- Holds a soft pouch battery to the hatch of a small quadcopter, so that both come out together. 20 a year.
- Battery: 7.5 g. Its main body is 27.5 × 20 mm with edges rounded by 1.8, so the flat underside is 23.9 × 16.4.
- Hatch: a flat, smooth sheet larger than the battery.
- At most 1 mm between the two.
- In a 2 m fall the body stops within about 2.1 mm, some 950 times gravity.
- The battery wears out, and a technician must be able to part it from the hatch without piercing the pouch.

At 950 times gravity, 7.5 g pulls with 70 N. A piece of 20 × 12 mm has 240 mm², so the adhesive sees 0.29 MPa for an instant; a drop test must show that it holds.

I use double-sided foam tape, 0.5 mm thick. The foam evens out a pouch that is never quite flat, and it takes half the room allowed.

The piece stays about 2 mm inside the flat underside all round. It never bridges the rounded edges, where it would only peel, and a thread or a blunt blade can start between battery and hatch. A plain rectangle, laser-cut, is enough.

The model, in CadQuery:

```python
"""Cell tape."""

import cadquery as cq

TAPE_L, TAPE_W, TAPE_T = 20, 12, 0.5

result = cq.Workplane("XY").box(TAPE_L, TAPE_W, TAPE_T, centered=(True, True, False))
```
